A ring on the fixed axle of a robot's driven wheel, between the outer wheel bearing and the arm that holds the axle. Sizes run outward from the bearing's outer face.

- Axle: 12 mm across.
- Bearing 6001: inner ring 17.1 mm across, standing still; seal and outer ring turn with the wheel.
- Arm: flat steel face at 4 mm.
- Wheel cover: turns round the spacer at up to 110 rpm, with a lip of 24 mm bore from 0 to 2 mm.
- Load: the axle nut clamps arm, spacer and inner ring together with about 6 kN.
- Hair and floor dust must be kept from the bearing's seal.
- 3,000 a year.

Two jobs meet in 4 mm of length: carrying the clamp force, and closing the wheel cover's lip. They need different diameters, so the ring is stepped.

The nose is 16.8 mm across and 0.6 mm high. It touches the still inner ring only, and holds the rest of the spacer clear of the turning seal. Behind it the rim grows to 23.4 mm. Inside the 24 mm lip this leaves a gap of 0.3 mm all round, over 1.4 mm of length, which hair finds hard to enter.

The bore of 12.1 mm slides over the axle, with a small chamfer at the bearing end. The nose then bears on about 93 mm², so 6 kN makes 65 MPa.

Stainless 303 turns cleanly and needs no coating that would change the length. The part is turned from bar and parted off, and its back is then faced in soft jaws so that both ends are parallel.

The model, in CadQuery:

```python
"""Axle spacer. Carries the nut's force to the bearing's inner ring; its rim closes the hub cover's lip but for a narrow gap. z runs outward from the middle of the wheel; the bearing's outer face lies at z = 16."""

import cadquery as cq

BEARING_6001 = (12, 28, 8, 17.1)
BEARING_IN = 8
AXLE_SHOULDER = 20

BEARING_OUT = BEARING_IN + BEARING_6001[2]
HUB_LIP_R = 12
AXLE_R = BEARING_6001[0] / 2
SPACER_SKIN = [(AXLE_R + 2.4, BEARING_OUT), (AXLE_R + 2.4, BEARING_OUT + 0.6), (HUB_LIP_R - 0.3, BEARING_OUT + 0.6), (HUB_LIP_R - 0.3, AXLE_SHOULDER)]
SPACER_BORE = [(AXLE_R + 0.4, BEARING_OUT), (AXLE_R + 0.05, BEARING_OUT + 0.35), (AXLE_R + 0.05, AXLE_SHOULDER)]

spacer = (
    cq.Workplane("XZ")
    .polyline([*SPACER_SKIN, *SPACER_BORE[::-1]])
    .close()
    .revolve(360, (0, 0, 0), (0, 1, 0))
)

result = spacer
```
